This piece joins the guide track of a chair actuator to its gearbox. Datum: the track's end face, on the lead screw's axis; z up, x sideways.

The track is 33 mm wide, z 3 to 22.5, with 4 mm top radii and screw ports for 3.5 mm tapping screws at x ±13, z 6.5. Below it a channel of the same width, with a liner inside, reaches from z -2.5 to -13.5, its lower corners bevelled by 6.5 mm. The gap between must stay open. The gearbox halves close round a plate up to 3 mm thick, directly before the track's end, and leave 15 mm of room behind it. The plate's slot is 45 mm wide, from z -22.5 to 27. Just behind the plate the gearbox's opening stands 2.2 mm outside track and channel, and in its front wall 0.1 mm. From 7 mm behind the plate, screw bosses cross the room above z 24 and below z -15.5.

The screw, 15.7 mm over its thread, passes through and should be steadied if a shock bends it. Two wires pass too, with sleeved terminals 3.6 x 8.9 mm, at about x 11, z 15.

In a stall the track brings about 7 N m and a pull of 5.6 kN. Greased, dry room. 60,000 a year.

The collar has to fix the track in every direction while the gearbox simply closes over it. A 3 mm flange, 41 by 44.5 mm, holds it lengthways. It drops into the gearbox's slot, with play all round its edge. The gearbox also fits closely round the socket and the track, which holds them sideways and in height and resists the track's torque.

Behind the flange a socket 6.5 mm deep, with 2 mm walls, takes the ends of track and channel with 0.1 mm a side. Two small spacers in it stand between them and keep the side gaps open. Screws through 4 mm holes in the flange draw the track tight; their hold in a stall is to be tested.

The middle is a bush 9.5 mm long, bored to 16.3 mm. It leaves 0.3 mm round the thread, so it stays idle in normal running and only catches the screw when a shock bends it. A 6 x 10 mm window lets the terminals through.

All of this draws in one direction, so I mould it in PA6-GF30 with a simple two-part tool, parted at the flange.

The model, in build123d:

```python
"""Track collar."""

import math
from build123d import *

DRAFT = 0.5
FIT = 0.1  # a side, round the ends of track and channel
ROOT_R = 0.5
TRACK_W, TRACK_TOP_Z, TRACK_EDGE_Z, TRACK_R = 33, 22.5, 3, 4
PORT_X = 13
PORT_Z = 6.5
TROUGH_Z, TROUGH_BEVEL = (-13.5, -2.5), 6.5
RAIL_WALL = 1.2
LINER_WALL = 1
PORT_CLEAR_D = 4
FLANGE_W, FLANGE_Z, FLANGE_T = 41, (-18, 26.5), 3
SOCKET_L, SOCKET_WALL = 6.5, 2
BUSH_D, BUSH_BORE = 21, 16.3
WIRE_HOLE, WIRE_HOLE_W, WIRE_HOLE_H = (11.3, 15.3), 6, 10  # a sleeved terminal passes it
BASE = (Align.CENTER, Align.CENTER, Align.MIN)
TOP = (Align.CENTER, Align.CENTER, Align.MAX)
SIDES = (-1, 1)
PORTS = [(side * PORT_X, PORT_Z) for side in SIDES]


def across(y):
    """A plane square to the track, seen from the gearbox: a negative amount extrudes along the track, away from the gearbox."""
    return Plane.XZ.offset(-y)


def span(x0, x1, y0, y1, radius=0, mode=Mode.ADD):
    """A rectangle between its edges, in the open sketch."""
    with Locations(((x0 + x1) / 2, (y0 + y1) / 2)):
        if radius:
            RectangleRounded(abs(x1 - x0), abs(y1 - y0), radius, mode=mode)
        else:
            Rectangle(abs(x1 - x0), abs(y1 - y0), mode=mode)


def corners(sketch, *points):
    return [sketch.vertices().sort_by_distance((*point, 0))[0] for point in points]


def extrude_drafted(part, amount, angle=DRAFT, mode=Mode.ADD):
    """Extrudes the part's open sketch with mould draft: it narrows as it leaves its plane."""
    solids = []
    for face, plane in zip(part.pending_faces, part.pending_face_planes):
        way = plane.z_dir * math.copysign(1, amount)
        solid = Solid.extrude(face, plane.z_dir * amount)
        solids.append(solid.draft([f for f in solid.faces() if abs(f.normal_at().dot(way)) < 0.5], Plane(plane.origin, z_dir=way), angle))
    part.pending_faces, part.pending_face_planes = [], []
    add(solids, mode=mode)


def track_envelope(grow=0):
    """Round track and lower rail together."""
    half, bottom = TRACK_W / 2, TROUGH_Z[0]
    with BuildSketch() as outline:
        span(-half, half, bottom, TRACK_TOP_Z)
        fillet(corners(outline, (-half, TRACK_TOP_Z), (half, TRACK_TOP_Z)), TRACK_R)
        chamfer(corners(outline, (-half, bottom), (half, bottom)), TROUGH_BEVEL)
        if grow:
            offset(amount=grow, kind=Kind.INTERSECTION)
    return outline.sketch


def socket_outline():
    """Takes the ends of track and lower rail; two spacers keep the slots between them open."""
    with BuildSketch() as outline:
        add(track_envelope(FIT))
        for side in SIDES:
            span(side * (TRACK_W / 2 - RAIL_WALL - LINER_WALL), side * TRACK_W, TROUGH_Z[1] + FIT, TRACK_EDGE_Z - FIT, mode=Mode.SUBTRACT)
    return outline.sketch


# It closes the track's end inside the gearbox; its bush steadies the screw under a shock
with BuildPart() as collar:
    with BuildSketch(across(0)):
        span(-FLANGE_W / 2, FLANGE_W / 2, *FLANGE_Z, TRACK_R)
    extrude_drafted(collar, FLANGE_T, 1)
    with BuildSketch(across(0)):
        add(track_envelope(SOCKET_WALL + FIT))
        add(socket_outline(), mode=Mode.SUBTRACT)
        Circle(BUSH_D / 2)
    extrude_drafted(collar, -SOCKET_L, 1)
    roots = collar.faces().filter_by(Plane.XZ).filter_by_position(Axis.Y, -0.1, 0.1).sort_by(lambda face: face.bounding_box().size.X)
    fillet([edge for face in roots for wire in face.inner_wires() for edge in wire.edges()], ROOT_R)
    with Locations(across(SOCKET_L)):
        Cylinder(BUSH_BORE / 2, SOCKET_L + FLANGE_T, align=BASE, mode=Mode.SUBTRACT)
    with Locations(across(-FLANGE_T)):
        Cone(BUSH_BORE / 2, BUSH_BORE / 2 + 0.6, 0.6, align=TOP, mode=Mode.SUBTRACT)
    with BuildSketch(across(0)):
        with Locations(*PORTS):
            Circle(PORT_CLEAR_D / 2)
        with Locations(WIRE_HOLE):
            RectangleRounded(WIRE_HOLE_W, WIRE_HOLE_H, 2)
    extrude(amount=FLANGE_T, mode=Mode.SUBTRACT)

result = collar.part
```
